Turning clockwise seen from above, this propeller lifts 57 g at 5,700 rpm on 6.8 mN m, and hovers a 115 g quadcopter with three others at 4,000 rpm; the next rotor axis is 148 mm away. In mm above the ground, it fits over a hexagon 3.5 across flats that stands from z = 39.7 to 47.2, with a 1.4 x 4 screw into its end, and must clear a motor tower up to z = 41.2 that lies 7 to 20 from the axis. A domed cap, 8.2 across at its rim, snaps into the top with two prongs 2.2 wide, 5.9 over their backs and 3.55 long, whose barbs project 0.35 and begin 2.5 below the rim; a fingernail must get under that cap. Blades strike furniture, and 200,000 are needed a year.

A diameter of 140 mm leaves 8 mm to a neighbour of the same size. Two blades narrow from about 20 mm near the root to about 10 mm at the tip and thin outward to 0.9 mm. They stay above the tower.

Polypropylene bends on impact. Spin stress is small: at a tip speed of 42 m/s it is about 900 x 42² / 2 = 0.8 MPa.

The stem is 5.6 mm across, with a hexagonal socket 3.6 mm across flats and 7.4 mm deep, which leaves 0.7 mm of wall at the corners. The screw clamps a 0.9 mm floor onto the hexagon's end.

Above that floor a well with two flats 6 mm apart takes the screw's head and the cap. Windows beside the stem leave two lips for the cap's barbs, and their steel comes from below, so the mould needs no slide there. Notches 4 mm wide admit a fingernail.

The model, in CadQuery:

```python
"""Propeller CW."""

import math
import cadquery as cq

WALL = 0.9
PLAY = 0.1  # between mouldings
SMALL_SCREW_D = 1.4
HEX_Z = 38.9
HEX_AF = 3.5
HEX_L = 8.3
HEX_BASE = 0.8
HEX_TOP = HEX_Z + HEX_L
PROP_R = 70
HUB_R, HUB_Z, HUB_BARREL, STEM_D = 4.5, 50, 2.5, 5.6
STEM_Z = HEX_Z + HEX_BASE + PLAY
CAP_RISE = 1.8
CAP_SEAT_D = 6.5
CAP_SEAT_W = 6
HUB_TOP, HUB_FLOOR, HUB_RIM_R = HUB_Z + CAP_RISE, HEX_TOP + WALL, math.sqrt(HUB_R**2 - CAP_RISE**2)
PRONG_W = 2.2
PRONG_BARB = 0.3
PRONG_LIP = 2.5
NAIL_W, NAIL_H = 4, 0.7  # notches in the hub's rim let a fingernail under the cap
BLADE_ROOT, BLADE_EDGE, CAMBER = 2.5, 0.6, 0.035
BLADE_ROWS = [(BLADE_ROOT, 7, 49.1, -16.3, 42.4, 1.6), (37, 6.8, 49.2, -11, 43.9, 1.2), (72, 4.6, 49.1, -5.4, 46.3, 0.9)]
BLADE_PLAN = [(BLADE_ROOT, 3, 0), (8, 6.4, 8), (40, 6.2, 200), (PROP_R - 0.1, 4.2, 3), (PROP_R - 0.1, -5.1, 3), (13, -14.1, 11), (BLADE_ROOT, -2.5, 0)]


def slope(degrees):
    return math.tan(math.radians(degrees))


def profile(corners):
    """A polygon; a third number rounds that corner."""
    points = [c[:2] for c in corners]
    sketch = cq.Sketch().polygon(points + points[:1])
    for x, y, radius in corners:
        if radius:
            sketch = sketch.reset().vertices(cq.NearestToPointSelector((x, y, 0))).fillet(radius)
    return sketch.reset()


def rib(root, tip, along_x, along_y, draft):
    """A rib or cored pocket of the given size at its tip, drafted toward its root."""
    grow = abs(tip - root) * slope(draft)
    return (
        cq.Workplane("XY", origin=(0, 0, root))
        .rect(along_x + 2 * grow, along_y + 2 * grow)
        .workplane(offset=tip - root)
        .rect(along_x, along_y)
        .loft(ruled=True)
    )


def camber_line(row, lift_edge=0, lift_middle=0):
    _, lead_y, lead_z, trail_y, trail_z, _ = row
    middle = ((lead_y + trail_y) / 2, (lead_z + trail_z) / 2 + CAMBER * (lead_y - trail_y) + lift_middle)
    return (lead_y, lead_z + lift_edge), middle, (trail_y, trail_z + lift_edge)


def blade():
    sections = []
    for row in BLADE_ROWS:
        back, face = (camber_line(row, side * BLADE_EDGE / 2, side * row[5] / 2) for side in (1, -1))
        section = (
            cq.Workplane("YZ", origin=(row[0], 0, 0))
            .moveTo(*back[0])
            .threePointArc(back[1], back[2])
            .lineTo(*face[2])
            .threePointArc(face[1], face[0])
            .close()
        )
        sections.append(section.val())
    aerofoil = cq.Workplane(obj=cq.Solid.makeLoft(sections))
    plan = cq.Workplane("XY", origin=(0, 0, STEM_Z)).placeSketch(profile(BLADE_PLAN)).extrude(2 * (HUB_TOP - STEM_Z))
    return aerofoil.intersect(plan)


def cap_seat():
    """The well in the hub that takes the screw and the cap; the prongs lie on its two flats."""
    depth = HUB_TOP - HUB_FLOOR
    well = (
        cq.Workplane("XY", origin=(0, 0, HUB_TOP))
        .circle(CAP_SEAT_D / 2 + depth * slope(0.5))
        .workplane(offset=-depth)
        .circle(CAP_SEAT_D / 2)
        .loft(ruled=True)
    )
    return well.intersect(rib(HUB_TOP, HUB_FLOOR, 2 * HUB_R, CAP_SEAT_W, draft=0.5))


def lip_windows():
    """They run up beside the stem and leave two lips in the well."""
    lip, flat, outer = HUB_TOP - PRONG_LIP, CAP_SEAT_W / 2, CAP_SEAT_W / 2 + PRONG_BARB + 0.2  # their steel leaves two flats on the stem
    corners = [(flat - 0.48, STEM_Z), (outer + 0.1, STEM_Z), (outer, lip), (flat - 0.1, lip), (flat - 0.4, HUB_FLOOR)]
    window = cq.Workplane("YZ").polyline(corners).close().extrude(PRONG_W / 2 + 0.3, both=True)
    windows = window.union(window.mirror("XZ"))
    return windows.intersect(rib(STEM_Z, lip, PRONG_W + 2 * PLAY, 2 * HUB_R, draft=0.5))


def make_propeller_ccw():
    waist = HUB_Z - HUB_BARREL
    hub = (
        cq.Workplane("XZ")
        .moveTo(0, HUB_TOP)
        .lineTo(0, STEM_Z)
        .lineTo(STEM_D / 2, STEM_Z)
        .lineTo(STEM_D / 2 + 0.1, waist - 2)
        .radiusArc((HUB_R, waist), -2.6)
        .lineTo(HUB_R, HUB_Z)
        .radiusArc((HUB_RIM_R, HUB_TOP), -HUB_R)
        .close()
        .revolve(360, (0, 0, 0), (0, 1, 0))
        .rotate((0, 0, 0), (0, 0, 1), 60)
    )
    one_blade = blade()
    hex_socket = (
        cq.Workplane("XY", origin=(0, 0, STEM_Z))
        .polygon(6, (HEX_AF + PLAY) / math.cos(math.pi / 6))
        .extrude(HEX_TOP - STEM_Z)
    )
    screw_hole = cq.Workplane("XY", origin=(0, 0, HEX_TOP)).circle((SMALL_SCREW_D + 0.2) / 2).extrude(HUB_FLOOR - HEX_TOP)
    return (
        hub.union(one_blade)
        .union(one_blade.rotate((0, 0, 0), (0, 0, 1), 180))
        .cut(hex_socket)
        .cut(cap_seat())
        .cut(lip_windows())
        .cut(rib(HUB_TOP, HUB_TOP - NAIL_H, 2 * HUB_R + 1, NAIL_W, draft=10))
        .cut(screw_hole)
    )


def make_propeller_cw():
    return make_propeller_ccw().mirror("XZ")


result = make_propeller_cw()
```
